This pressure shell of a DN40 backflow preventer holds two checks and a relief valve in water at 12 bar and 75 °C; 5,000 are needed a year. Measure from the pipe axis below the top cover's centre, x positive upstream. An Rp 1½ union starts at x = 98. Two 65.8 mm check cartridges enter from above: one stops at x = 54 and takes 4.1 kN toward the inlet, the other spans −31.5 to −95. The outlet adapter (65.8 mm spigot, two M8 106 mm apart) joins at −108, and the cover (M8 on an 80 mm square) at 46 mm up. The relief axis is 88 mm down: seat flange 48 mm at x = 25, cover at x = 65 with two M8 116 mm apart, and an inlet-pressure port 51 mm above that axis. It drains straight down, ending within 155 mm. A ¼ BSP cock stands at x = 74.5, and a data plate is pinned near the outlet.

The waterways cross and four sides need openings, so I cast it in phosphor bronze with sand cores. The parting plane stands upright along the pipe, with 1.2° of draft to both sides. Walls are about 6 mm; in the 86 mm barrel, 12 bar gives only 1.2 × 37/6 = 7 MPa, so the flat areas and flanges govern, not the barrel.

A 76 × 74 mm mouth passes either cartridge. Both 66 mm bores are turned from the outlet end, with 20° lead-ins to 69 mm that protect the O-rings. The upstream bore ends at a shoulder with a 50 mm hole, which takes the 4.1 kN at about 5 MPa.

A 48 mm wide keel leads water from between the checks to the relief drum. The vent leg, 28 × 36 mm inside, drops beside the drum and ends 138 mm down. A cored slot brings inlet pressure to the port. The top face carries the cover's O-ring groove, 2 mm deep for a 2.5 mm cord.

CAD program (CadQuery, mm):

```python
"""Body."""

import cadquery as cq
from math import acos, atan2, cos, hypot, radians, sin, tan, tau

PIPE_TAPER = 1 / 16
PIPE_GAUGE = 12.7
PIPE = 47.803
PORT = 13.157
PORT_CORE = 11.8
PORT_DEEP = 11
BOLT = 8
BOLT_CORE = 6.8
BORE = 38
STUB = 26
DRAFT = 1.2
STOCK = 1.5
BLEND = 3
SLOPE = tan(radians(DRAFT))
HEIGHT, BARREL_R, OUTLET_X, BARREL_X, BOSS_R, INLET_X = 138, 43, -108, 64, 26.5, 88
CHAMBER_R, CHAMBER_W, CHAMBER_X = 50, 87, (-48, 46)
TOP_Z, TOP_UNDER, TOP_W, TOP_BOLTS, LUG_R, TOP_TAP, TOP_DRILL = 46, 30, 90, 80, 8.5, 13, 15
EAR_R, OUTLET_BOLTS, OUTLET_FLANGE = 10, 106, 22
PAD_X, PAD_W, PAD_Z, PAD_T = -98, 66, 44, 5
PLATE_X = -73.5
PIN_SPAN = 48
PIN_D = 2.5
PIN_DRILL = 6
COCK_X = (74.5, 19.5, -119.5)
COCK_BOSS_R = 12
KEEL_W, KEEL_Z, LEG_X = 48, -70, (-19, 21)
DROP, DRUM_R, DRUM_X, FLANGE_R, FLANGE_X, RELIEF_X, RELIEF_BOLTS = 88, 45.5, 20, 50, 47, 65, 116
OPENING, OPENING_R, MOUTH_DEEP, WALL = (76, 74), 18, 7, 6
GROOVE_OUT, GROOVE_W, GROOVE_DEEP = 3.4, 3.175, 2  # for the cover's O-ring
CHECK_BORE, CHECK_X, SHOULDER_BORE, LEAD_D, LEAD_X = 66, (54, -39), 50, 69, (37.4, 41.5)  # each bore has a lead-in of 20 degrees
SENSE_R = 51
SENSE_SEAL = 11
SENSE_SEAL_DEEP = 1.5
BUSH_D = 6
BUSH_IN = 7
THROAT, THROAT_EDGE, SEAT_X, SEAT_SPOT, SEAT_SEAL, SEAT_SEAL_DEEP, SEAT_HOLE = 76, 0.6, 25, 50, 32, 3.4, 28
SEAT_LEAD, SEAT_LEAD_ANGLE = 0.75, 30  # the lead-in for the relief seat's O-ring
RELIEF_AXIS = (0, 0, -DROP)


def outline(points, plane="XY", origin=(0, 0, 0)):
    """A polygon on a plane; a third number rounds that corner."""
    sketch = cq.Workplane(plane, origin=origin)
    corners = [sketch.plane.toWorldCoords(p[:2]) for p in points]
    wire = cq.Wire.makePolygon(corners, close=True)
    for corner, (x, y, *radius) in zip(corners, points):
        if radius:
            vertex = min(wire.Vertices(), key=lambda v: v.Center().sub(corner).Length)
            wire = wire.fillet2D(radius[0], [vertex])
    return sketch.add(wire).toPending()


def spin(profile, plane="YX", origin=(0, 0, 0)):
    """Revolves a profile of (radius, height) about the plane's y axis."""
    return outline(profile, plane, origin).revolve(360, (0, 0, 0), (0, 1, 0))


def to_axis(profile):
    """Closes a profile along the axis."""
    return [(0, profile[0][1]), *profile, (0, profile[-1][1])]


def band(inner, outer, start, end):
    return [(inner, start), (outer, start), (outer, end), (inner, end)]


def drilled(d, depth, thread=0, length=0, point=0.18):
    """A drilled hole with its point, from z = 0 down, tapped over a length."""
    mouth = [(thread / 2, 0), (thread / 2, -length), (d / 2, -length)] if thread else [(d / 2, 0)]
    return [(0, 0), *mouth, (d / 2, -depth), (0, -depth - point * d)]


def taper_r(length, d=PIPE, gauge=PIPE_GAUGE):
    """The radius of a male taper thread, that far from its tip."""
    return (d + (length - gauge) * PIPE_TAPER) / 2


def stub(tip, way, length):
    """A male taper thread, from its tip to a shoulder. It is hand tight at its gauge length, and 1 1/2 turns more draw it home."""
    return [(taper_r(2) - 2, tip), (taper_r(2), tip + 2 * way), (taper_r(length), tip + way * length)]


def drafted(points, width, edge=0, draft=DRAFT):
    """A side view, drawn to both sides of the parting plane y = 0 with draft."""
    block = outline(points, "XZ").extrude(width / 2, both=True, taper=draft)
    if edge:
        block = block.faces("|Y").edges().fillet(edge)
    return block


def blend(body, part):
    """Joins a part to the body and rounds the edges where they meet."""
    joined = body.union(part)
    old = cq.Compound.makeCompound(body.edges().vals() + part.edges().vals())
    seams = [e for e in joined.edges().vals()
             if old.distance(cq.Vertex.makeVertex(*e.positionAt(0.5).toTuple())) > 1e-3]
    return joined.newObject(seams).fillet(BLEND)


def hull(circles, origin):
    """A flange's outline across the pipe: the belt round circles (x, y, r), listed anticlockwise."""
    runs = []
    for (x, y, r), (u, v, s) in zip(circles, circles[1:] + circles[:1]):
        a = atan2(v - y, u - x) - acos((r - s) / hypot(u - x, v - y))
        runs.append((a, (x + r * cos(a), y + r * sin(a)), (u + s * cos(a), v + s * sin(a)), (u, v, s)))
    belt = cq.Workplane("YZ", origin=origin).moveTo(*runs[0][1])
    for (a, _, end, (x, y, r)), (b, start, _, _) in zip(runs, runs[1:] + runs[:1]):
        middle = a + ((b - a) % tau) / 2
        belt = belt.lineTo(*end).threePointArc((x + r * cos(middle), y + r * sin(middle)), start)
    return belt.close()


def slab(circles, start, end, z=0):
    """A section across the pipe between two drafted faces."""
    return hull(circles, (start, 0, z)).extrude(end - start).intersect(drafted(band(start, end, -200, 200), 200))


def arrow(length, width):
    """A flow arrow whose point lies at the origin, toward -x."""
    head = 1.1 * width
    return [(0, 0), (head, -width / 2), (head, -width / 4), (length, -width / 4), (length, width / 4), (head, width / 4), (head, width / 2)]


def top_plan():
    a, b, x = TOP_BOLTS / 2, TOP_W / 2, TOP_BOLTS / 2 + LUG_R + 0.1
    half = [(x, -a), (x + a * SLOPE, 0), (x, a), (a, a), (a, b), (-a, b), (-a, a)]
    return half + [(-u, -v) for u, v in half]


def opening(z, height, wider=0):
    return (
        cq.Workplane(origin=(0, 0, z))
        .rect(OPENING[0] + 2 * wider, OPENING[1] + 2 * wider)
        .extrude(height)
        .edges("|Z")
        .fillet(OPENING_R + wider)
    )


def outlet_plan():
    middle = (0, 0, BARREL_R + 0.5)
    return [(OUTLET_BOLTS / 2, 0, EAR_R), middle, (-OUTLET_BOLTS / 2, 0, EAR_R), middle]


def relief_plan():
    middle = (0, 0, FLANGE_R)
    return [(RELIEF_BOLTS / 2, 0, EAR_R), middle, (0, SENSE_R - 2, 9.5), middle, (-RELIEF_BOLTS / 2, 0, EAR_R), middle]


INLET_END = INLET_X + STUB
BODY_STUB = [*stub(INLET_END, -1, STUB), (BOSS_R + 2, INLET_X)]
LEAD_IN = [(CHECK_BORE / 2, -LEAD_X[1]), (LEAD_D / 2, -LEAD_X[0]), (LEAD_D / 2, LEAD_X[0]), (CHECK_BORE / 2, LEAD_X[1])]
BODY_BORE = [(CHECK_BORE / 2 + 1, OUTLET_X), (CHECK_BORE / 2, OUTLET_X + 3), (CHECK_BORE / 2, CHECK_X[0])]
RELIEF_BORE = [(THROAT / 2 + THROAT_EDGE, RELIEF_X), (THROAT / 2, RELIEF_X - THROAT_EDGE), (THROAT / 2, FLANGE_X),
               (SEAT_SPOT / 2, FLANGE_X), (SEAT_SPOT / 2, SEAT_X), (SEAT_SEAL / 2 + SEAT_LEAD, SEAT_X), (SEAT_SEAL / 2, SEAT_X - SEAT_LEAD / tan(radians(SEAT_LEAD_ANGLE))),
               (SEAT_SEAL / 2, SEAT_X - SEAT_SEAL_DEEP), (SEAT_HOLE / 2, SEAT_X - SEAT_SEAL_DEEP), (SEAT_HOLE / 2, SEAT_X - 12)]
FACE_EDGE = BOSS_R + 1.5


def body_casting():
    """The outside as cast, with stock on the faces that are machined."""
    x0, x1 = CHAMBER_X
    top = (
        outline(top_plan(), origin=(0, 0, TOP_UNDER - 2))
        .extrude(25)
        .rarray(TOP_BOLTS, TOP_BOLTS, 2, 2)
        .circle(LUG_R)
        .extrude(25)
        .intersect(drafted(band(-60, 60, TOP_UNDER - 1, TOP_Z + STOCK + 1), 120))
    )
    body = spin([(0, OUTLET_X + 5), (BARREL_R, OUTLET_X + 5), (BARREL_R, x0 - 1, 2.5), (CHAMBER_R, x0, 3.5), (CHAMBER_R, x1, 3.5), (BARREL_R, x1 + 1, 2.5), (BARREL_R, BARREL_X - 1, 6),
                 (BOSS_R, BARREL_X, 3), (BOSS_R, INLET_X + STOCK), (PIPE / 2 + STOCK, INLET_X + 3), (PIPE / 2 + STOCK, INLET_END + STOCK), (0, INLET_END + 3)])
    leg = drafted([(x0 + 0.5, -20), (x0 + 0.5, KEEL_Z, 16), (LEG_X[0], KEEL_Z, 4), (LEG_X[0], -HEIGHT, 4), (LEG_X[1], -HEIGHT, 4), (LEG_X[1], -20)], KEEL_W)
    keel = leg.union(drafted(band(0, FLANGE_X + 8, KEEL_Z, -20), KEEL_W)).faces("|Y").edges().fillet(2.5)
    body = blend(body, keel)
    cock_boss = cq.Workplane(origin=(COCK_X[0] - 4, 0, 0)).slot2D(8 + 2 * COCK_BOSS_R - 2, 2 * COCK_BOSS_R - 2).extrude(60)
    body = blend(body, cock_boss)
    body = (
        body.intersect(drafted(band(-200, 200, -200, PAD_Z + STOCK + 0.5), CHAMBER_W))
        .union(drafted(band(x0 + 1, x1 - 1, 0, TOP_UNDER + 10), CHAMBER_W, 4))
        .union(top)
        .union(slab(outlet_plan(), OUTLET_X - STOCK - 1, OUTLET_X + OUTLET_FLANGE + 1))
        .union(drafted(band(PAD_X, x0 + 3, PAD_Z - PAD_T - 1, PAD_Z + STOCK + 1), PAD_W))
        .union(drafted(band(PAD_X + 2, x0 + 4, 20, PAD_Z - 2), PAD_W - 10, 2))
        .union(drafted(band(sum(LEG_X) / 2 - 4, sum(LEG_X) / 2 + 4, 1 - HEIGHT, 12 - HEIGHT), KEEL_W + 8, 1.5))  # lugs for the air-gap drain
        .union(spin([(0, 4), (27.5, 5.5, 3), (27.5, DRUM_X - 1, BLEND), (DRUM_R, DRUM_X, 5), (DRUM_R, FLANGE_X - 4, BLEND), (FLANGE_R - 0.5, FLANGE_X + 1), (0, FLANGE_X + 1)], origin=RELIEF_AXIS))
        .union(slab(relief_plan(), FLANGE_X - 1, RELIEF_X + STOCK + 1, -DROP))
    )
    for side in (1, -1):
        body = body.union(outline(arrow(39, 12), "XZ", (-41, side * CHAMBER_W / 2, 0)).extrude(-side))
    return body


def body_core(prints=5):
    """The waterways as cast"""
    land, half = CHECK_BORE / 2 - 2, OPENING[0] / 2
    chamber = (
        cq.Workplane("YZ")
        .circle(CHAMBER_R - WALL)
        .extrude(half + 1, both=True)
        .union(cq.Workplane().box(2 * (half + 1), 2 * CHAMBER_R, 200, centered=(True, True, False)))
    )
    leg = (
        cq.Workplane(origin=(sum(LEG_X) / 2, 0, KEEL_Z - 1))
        .rect(LEG_X[1] - LEG_X[0] - 2 * WALL, KEEL_W - 2 * WALL)
        .extrude(-(HEIGHT + KEEL_Z + prints))
        .edges("|Z")
        .fillet(4)
    )
    return (
        opening(-CHAMBER_R, CHAMBER_R + TOP_Z - MOUTH_DEEP + 1)
        .union(opening(0, TOP_Z + prints, -STOCK))
        .intersect(chamber)
        .union(spin(to_axis([(land, OUTLET_X - prints), (land, OUTLET_X + 14), (BARREL_R - WALL, OUTLET_X + 22), (BARREL_R - WALL, -half - 20), (land, -half - 12),
                             (land, -half), (land + 5, -half), (land + 5, half), (land, half), (land, CHECK_X[0] - STOCK), (SHOULDER_BORE / 2, CHECK_X[0] - STOCK),
                             (SHOULDER_BORE / 2, BARREL_X - WALL, 3), (BORE / 2, BARREL_X - WALL), (BORE / 2, INLET_END + prints)])))
        .union(drafted(band(CHECK_X[0] - 2.5, RELIEF_X - BUSH_IN + 0.2, SENSE_R - DROP - 4, 0), 12, 2))
        .union(drafted([(1 - half, -20), (1 - half, KEEL_Z + 8, 8), (half - 4, KEEL_Z + 8), (half - 4, -20)], KEEL_W - 2 * WALL, 3))
        .union(spin(to_axis([(SEAT_HOLE / 2 - 2, 5), (SEAT_HOLE / 2 - 2, SEAT_X + STOCK), (DRUM_R - WALL, SEAT_X + STOCK, 4), (DRUM_R - WALL, FLANGE_X + 5),
                             (THROAT / 2 - STOCK, FLANGE_X + 10), (THROAT / 2 - STOCK, RELIEF_X + prints)]), origin=RELIEF_AXIS))
        .union(leg)
    )


body = (
    body_casting()
    .cut(body_core())
    .cut(spin(band(0, 70, OUTLET_X - 5, OUTLET_X)))
    .cut(spin(to_axis([*BODY_BORE[:2], *LEAD_IN, BODY_BORE[2]])))
    .cut(spin([(0, INLET_END + 5), (0, INLET_END), *BODY_STUB, (BOSS_R + 2, INLET_END + 5)]))
    .cut(outline(band(-60, 60, -60, 60), origin=(0, 0, TOP_Z)).extrude(5))
    .cut(opening(TOP_Z, -MOUTH_DEEP))
)
groove = opening(TOP_Z, -GROOVE_DEEP, GROOVE_OUT + GROOVE_W / 2).cut(opening(TOP_Z, -GROOVE_DEEP, GROOVE_OUT - GROOVE_W / 2))
body = body.cut(groove)
for start, end in ((OUTLET_X - 5, -TOP_BOLTS / 2 - 10), (TOP_BOLTS / 2 + 10, INLET_X + 5)):
    body = body.cut(outline(band(start, end, -60, 60), origin=(0, 0, PAD_Z)).extrude(5))
body = body.cut(outline(band(-80, 80, -HEIGHT - 5, -FACE_EDGE), "YZ", (RELIEF_X, 0, 0)).extrude(5))
body = body.cut(spin(to_axis(RELIEF_BORE), origin=RELIEF_AXIS))
for x in (-TOP_BOLTS / 2, TOP_BOLTS / 2):
    for y in (-TOP_BOLTS / 2, TOP_BOLTS / 2):
        body = body.cut(spin(drilled(BOLT_CORE, TOP_DRILL, BOLT, TOP_TAP), "XZ", (x, y, TOP_Z)))
for side in (1, -1):
    body = (
        body.cut(spin(drilled(PIN_D, PIN_DRILL), "XZ", (PLATE_X, side * PIN_SPAN / 2, PAD_Z)))
        .cut(spin(band(0, BOLT / 2, 0, OUTLET_FLANGE + 2), origin=(OUTLET_X, side * OUTLET_BOLTS / 2, 0)))
        .cut(spin(band(0, BOLT / 2, FLANGE_X - 2, RELIEF_X), origin=(0, side * RELIEF_BOLTS / 2, -DROP)))
    )
body = body.cut(spin(drilled(PORT_CORE, PAD_Z - 14, PORT, PORT_DEEP), "XZ", (COCK_X[0], 0, PAD_Z)))
body = body.cut(spin(drilled(BUSH_D, BUSH_IN + 2, SENSE_SEAL, SENSE_SEAL_DEEP), origin=(RELIEF_X, 0, SENSE_R - DROP)))

result = body
```
